We need the piece that hangs under the top bracket of a pole-mounted fuse cutout. It carries a bent hook rod, and stops the fuse holder if a lineman slams it shut.

Measured from the bracket's outer corner, x along its leg, y down from its lower face:
- fixed to that face by an M10 bolt at x = 38 and a 5 mm rivet at x = 55; the bracket ends at x = 63;
- hook rod: 8 mm round, its back centred at x = 107, y = 75. The back is straight for 16 mm, then both ends bend outward. It is welded on;
- a load-break tool pulls down with 150 N at x = 155;
- the closed holder's ferrule has its near side at x = 137.6 at y = 84. A slam must be stopped within 2 mm of that, against 200 N.

It stays outdoors, and 6,000 are needed a year.

Two loads act on one bent strip. The tool's 150 N pulls the bar away from the bracket, 117 mm beyond the bolt, which makes 17.6 Nm there. The slam's 200 N acts 84 mm below the bracket and makes 16.8 Nm. Beside the 11 mm bolt hole of a 35 x 5 mm S235 bar the larger gives about 175 MPa, three quarters of yield.

The bar is pierced, notched and cropped from flat stock, then bent twice on 5 mm radii. It runs under the bracket to x = 116, turns down to y = 89, and turns outward into a short foot. The foot's end stands 1 mm behind the seated ferrule, so it touches only in a slam.

The bent strip alone is too limp to stop that slam in time. Even if the rivet holds it tight to the bracket, 58 mm of bar bends along with the 84 mm leg, and the foot gives 200 x (84² x 58 + 84³ / 3) / (210,000 x 365) = 1.6 mm. With the gap the ferrule goes 2.6 mm, 0.6 mm too far. So a 5 mm thick three-cornered gusset is welded upright along the middle of the upper bend's inside, from x = 70 to the leg and down to y = 65, with its corner cropped by 10 mm to clear the bend. It clears the rivet and the rod. Even if the bolt alone holds the bar, only 32 mm of plain bar is left between bolt and gusset, and gives 200 x 84² x 32 / (210,000 x 365) = 0.6 mm. The holes, the gusset and the end of the leg add less than 0.2 mm, so with the gap the ferrule goes less than 1.8 mm.

The rod's bends would foul the full 35 mm width. Below y = 71 the bar is therefore notched to a tab 16 mm wide, which fits between them. The rod's back lies against the tab, right under the two shoulders, so the notch also places it for welding. Zinc goes on after both are welded.

CAD program (build123d, mm):

```python
"""Support bar. The origin is the bracket's outer corner on its lower face; y points up here, so the brief's depths are negative."""

from math import cos, dist, radians
from build123d import *

HALF_V = 36
M10_HOLE = 11
SQUARE, SQUARE_R = 11, 1  # holds the square neck of a DIN 603 M10 bolt
RIVET_HOLE = 5.4
SEAT = 55
INSULATOR_L = 387
BRACKET_BEND = 49
BRACKET_KNEE = 30
BOLT_X, RIVET_X = 38, 55
TOE_IN = 90 - HALF_V - BRACKET_BEND
SUPPORT_T, SUPPORT_W, SUPPORT_X, SUPPORT_DROP = 5, 35, (25, 116), 71
TAB_W, FOOT_DROP, FOOT_GAP = 16, 84, 1  # the bar's tab carries the hook rod, and its foot stops a slammed holder
GUSSET_T, GUSSET_X, GUSSET_DROP, GUSSET_CROP = 5, 70, 65, 10  # keeps the foot's give under 0.8 mm; the cropped corner clears the bend
PIVOT = (98, -65)
TUBE_X = 43
LATCH_Y = 494
FERRULE_D = 33
UNDER = (Align.CENTER, Align.CENTER, Align.MAX)
UP = Rot(-90, 0, 0)
OVER = Rot(180, 0, 0)


def at(frame, x=0, y=0, z=0):
    return (frame * Pos(x, y, z)).position


def xy(frame, x, y):
    return tuple(at(frame, x, y))[:2]


UPPER = Rot(0, 0, HALF_V) * Pos(SEAT + INSULATOR_L, -BRACKET_KNEE) * Rot(0, 0, BRACKET_BEND - 90)
LOWER = OVER * UPPER
HINGE = LOWER * OVER
HOLDER = Pos(at(HINGE, *PIVOT))
TUBE = HOLDER * Pos(TUBE_X, 0)
LATCH = TUBE * Pos(0, LATCH_Y)
ROOT = LATCH.inverse() * UPPER  # the upper bracket, seen from the latch
FOOT_X = (-FERRULE_D / 2 - FOOT_GAP - xy(ROOT, 0, -FOOT_DROP)[0]) / cos(radians(TOE_IN))
SUPPORT_PATH = [(FOOT_X, -FOOT_DROP), (SUPPORT_X[1], -FOOT_DROP, SUPPORT_T), (SUPPORT_X[1], 0, SUPPORT_T), (SUPPORT_X[0], 0)]
LEG_X = SUPPORT_X[1] - SUPPORT_T  # the leg's inner face
GUSSET = [(GUSSET_X, -SUPPORT_T), (LEG_X - GUSSET_CROP, -SUPPORT_T), (LEG_X, -SUPPORT_T - GUSSET_CROP), (LEG_X, -GUSSET_DROP)]


def outline(corners):
    """A polygon; a corner's third number is its radius."""
    with BuildSketch() as sketch:
        Polygon(*[corner[:2] for corner in corners], align=None)
        for radius in {corner[2] for corner in corners if len(corner) == 3}:
            places = [corner[:2] for corner in corners if corner[2:] == (radius,)]
            fillet([v for v in sketch.vertices() if any(dist((v.X, v.Y), place) < 0.01 for place in places)], radius)
    return sketch.sketch


def turns(path):
    """Degrees to the left at each corner."""
    legs = [Vector(b[:2]) - Vector(a[:2]) for a, b in zip(path, path[1:])]
    return [0, *(a.get_signed_angle(b, Vector(0, 0, 1)) for a, b in zip(legs, legs[1:])), 0]


def strip(path, thickness):
    """The edge view of a bent strip."""
    legs = [(Vector(b[:2]) - Vector(a[:2])).normalized() for a, b in zip(path, path[1:])]
    face, back = [], []
    for (x, y, *radius), leg, turn in zip(path, [legs[0], *legs], turns(path)):
        across = leg.rotate(Axis.Z, 90 + turn / 2) * thickness / cos(radians(turn / 2))
        face.append((x, y, *(r + thickness * (turn > 0) for r in radius)))
        back.append((x + across.X, y + across.Y, *(r + thickness * (turn < 0) for r in radius)))
    return outline(face + back[::-1])


def leg_holes(square, rivet=True):
    with BuildSketch(UP) as holes:
        with Locations((BOLT_X, 0)):
            RectangleRounded(SQUARE, SQUARE, SQUARE_R) if square else Circle(M10_HOLE / 2)
        if rivet:
            with Locations((RIVET_X, 0)):
                Circle(RIVET_HOLE / 2)
    return holes.sketch


with BuildPart() as bar:
    extrude(strip(SUPPORT_PATH, SUPPORT_T), SUPPORT_W / 2, both=True)
    extrude(outline(GUSSET), GUSSET_T / 2, both=True)  # welded in after bending
    extrude(leg_holes(square=False), -SUPPORT_T, mode=Mode.SUBTRACT)
    with Locations(*[Pos(SUPPORT_X[1], -SUPPORT_DROP, side * (TAB_W + SUPPORT_W) / 2) * UP for side in (1, -1)]):
        Box(2 * SUPPORT_W, SUPPORT_W, SUPPORT_W, align=UNDER, mode=Mode.SUBTRACT)

result = bar.part
```
